An unmanned aircraft reads its height and airspeed against still-air pressure, picked up at both flanks of the rear body so that a side slip cancels out. For each flank we need the fitting that leads this pressure inside. It sits in a 6.2 mm bore through a nylon boss that ends 11 mm in from the outer skin, and it must not disturb the air flowing past. The skin over the boss is 1.4 mm thick and has a 7 mm hole for the fitting. Inside, a silicone hose of 4 mm outside and 2.5 mm bore pushes on by hand and must stay on through a 15 g launch. Rain will reach it, and there is no load to speak of. That makes 120 a year for 60 aircraft.

Air passing the hole must not notice the fitting, so its outer end is square and flush, with no flange. The skin's 7 mm hole leaves an open ring 0.5 mm wide round that end; it must be filled with adhesive and smoothed level with the skin, and the pressure hole kept clear. The body is 6 mm rod, 11 mm long to match the boss, and it is bonded in the bore.

A 2 mm hole enters from the outside and runs 9 mm deep. From there a 1.5 mm bore continues through the hose end. I keep the outer hole the wider of the two so that a drop of water is less likely to bridge it.

The hose end is 8 mm long and 3 mm across, with a barb of 3.6 mm. It stretches the 2.5 mm hose by almost half at the barb, and that grip holds the light hose without a clip.

I turn it from drawn 6061 rod and drill it from both ends, which keeps each drill short.

The part in build123d (millimetres):

```python
"""Static port. Flush with the flank; one on each side, so that a side slip cancels."""

from build123d import *

PITOT_D = 6
NIPPLE = (3, 8)
NIPPLE_BARB = (3.6, 3)
NIPPLE_BORE = 1.5
STATIC_LENGTH = 11
STATIC_HOLE = 2


def turned(profile):
    """A body of revolution about z, from points (radius, z)."""
    with BuildPart() as part:
        with BuildSketch(Plane.XZ):
            Polygon(*profile, align=None)
        revolve(axis=Axis.Z)
    return part.part


def nipple(start):
    """The profile of a barbed hose nipple, from its shoulder to its bore."""
    r, end, (barb, cone) = NIPPLE[0] / 2, start + NIPPLE[1], NIPPLE_BARB
    return [(r, start), (r, end - cone), (barb / 2, end - cone), (r - 0.2, end), (NIPPLE_BORE / 2, end)]


floor = STATIC_LENGTH - 2

result = turned([(NIPPLE_BORE / 2, floor), (STATIC_HOLE / 2, floor), (STATIC_HOLE / 2, 0), (PITOT_D / 2, 0), (PITOT_D / 2, STATIC_LENGTH), *nipple(STATIC_LENGTH)])
```
